We need the piece at the front of a 75 kg indoor robot that meets a leg or wall first and slides back to trip a switch.

Datum: floor, centre line, y to the rear. The front shell has an opening 376 mm wide, from its lower edge at 30 mm height up to 115, with upper corners of 7 mm radius. Your outside continues the shell's surface, and is then mounted 5 mm ahead of it. At 100 mm height that surface is a superellipse in plan: exponent 3.05, centre (0, 45), half axes 262 across and 327 forward, the sides drawn in by 1.3° toward the front. Below 46 mm it curves inward on a 30 mm radius.

Two sprung ABS blocks, 24 wide and 16 high, are bonded inside at x = ±110, height 82. The stroke is 9 mm straight back, against 28 N at its end. Expect scuffs and wet cleaning. 400 a year.

The piece is a shallow curved shell that must match its surroundings and take knocks. I make it from 3 mm ABS, which is tough and bonds well to ABS blocks. At 400 a year a thermoforming tool suits it: the shape is open, with no ribs or bosses, and a router cuts the edges.

It is 374 mm wide and reaches from 30 to 114 mm, which leaves 1 mm at each side and above. The side and top edges are cut parallel to the stroke, so that gap stays the same through all 9 mm. The upper corners have a 6 mm radius.

The outside follows the given surface, including the inward curve at the bottom, and the inside runs 3 mm behind it. That leaves a smooth inner face for the two blocks, and no screw shows outside.

The model, in build123d:

```python
"""Bumper."""

import math
from functools import cache
from build123d import *

SKIN_TOP = 1000
HALF_WIDTH = (263, 254, 235)
FRONT = (-283, -265, -209)
REAR = (264, 252, 238)
FRONT_FULLNESS = (3.05, 2.95, 2.6)
REAR_FULLNESS = 2.6
SEAM_Y = 45  # the robot's shell is formed in a front and a rear half, which meet here
SIDE_DRAFT = 1.3  # each shell narrows from the seam, to leave its tool
WALL = 3
SKIRT = 30  # ground clearance
TUCK_Z, TUCK_RADIUS, TUCK_ANGLE = SKIRT + 16, 30, 40  # below this height the skin curves in under the robot
BUMPER_HALF, BUMPER_TOP, BUMPER_RADIUS = 187, 114, 6


def sin(angle):
    return math.sin(math.radians(angle))


def cos(angle):
    return math.cos(math.radians(angle))


def tan(angle):
    return math.tan(math.radians(angle))


def steps(first, last, count):
    return [first + (last - first) * k / count for k in range(count + 1)]


def mirrored(points):
    """A half outline at +x, closed by its mirror image."""
    return [*points, *[(-p[0], *p[1:]) for p in points[::-1] if p[0]]]


def rounded(corners):
    """A face through corners (x, y) or (x, y, radius)."""
    face = Face(Wire.make_polygon([c[:2] for c in corners]))
    for x, y, radius in (c for c in corners if len(c) > 2):
        face = face.fillet_2d(radius, [face.vertices().sort_by_distance((x, y, 0))[0]])
    return face if face.normal_at().Z > 0 else -face


def spline(points, closed=False):
    return Edge.make_spline([Vector(p) for p in points], periodic=closed, parameters=list(range(len(points) + closed)))


def tapered(sizes, z):
    low, middle, high = sizes
    t = 2 * z / SKIN_TOP - 1
    return middle + t * (high - low) / 2 + t * t * ((low + high) / 2 - middle)


def squircle(angle, fullness):
    r = (abs(cos(angle)) ** fullness + abs(sin(angle)) ** fullness) ** (-1 / fullness)
    return r * cos(angle), r * sin(angle)


def tuck(z, inset):
    """How far the skirt's blend draws the skin in. It runs on straight under the skirt."""
    r, drop = TUCK_RADIUS - inset, max(TUCK_Z - z, 0)
    arc = min(drop, r * sin(TUCK_ANGLE))
    return r - math.sqrt(r * r - arc * arc) + (drop - arc) * tan(TUCK_ANGLE)


def wall(angle, z, inset=0, half=0):
    """A point of the skin. Angle 0 is the left seam and -90 the front; half (-1 front, 1 rear) runs that shell on past the seam."""
    def outer(a):
        way = half or (1 if sin(a) > 0 else -1)
        u, v = squircle(a, REAR_FULLNESS if way > 0 else tapered(FRONT_FULLNESS, z))
        y = v * abs(tapered(REAR if way > 0 else FRONT, z) - SEAM_Y)
        return complex(u * (tapered(HALF_WIDTH, z) - tan(SIDE_DRAFT) * y * way), SEAM_Y + y)
    along = outer(angle + 0.01) - outer(angle - 0.01)
    point = outer(angle) + 1j * along / abs(along) * (inset + tuck(z, inset))
    return Vector(point.real, point.imag, z)


def plan(z, inset):
    halves = [[wall(a, z, inset) for a in steps(first, first + 180, 30)] for first in (0, 180)]
    for half in halves:
        half[0].Y = half[-1].Y = SEAM_Y
    return Wire([spline(half) for half in halves])


@cache
def skin(inset):
    blend, upright = (Solid.make_loft([plan(z, inset) for z in steps(*span, 5)]).faces().sort_by(Axis.Z) for span in ((SKIRT - 1, TUCK_Z), (TUCK_Z, SKIN_TOP)))
    return Solid(Shell([*blend[:-1], *upright[1:]])).fix()


def bumper_outline(grow=0, low=SKIRT):
    return rounded(mirrored([(BUMPER_HALF + grow, low), (BUMPER_HALF + grow, BUMPER_TOP + grow, BUMPER_RADIUS + grow)]))


@cache
def make_bumper():
    with BuildPart() as bumper:
        extrude(Plane.XZ.offset(100) * bumper_outline(), 200, dir=(0, -1, 0))
        add(skin(0), mode=Mode.INTERSECT)
        add(skin(WALL), mode=Mode.SUBTRACT)
    return bumper.part


result = make_bumper()
```
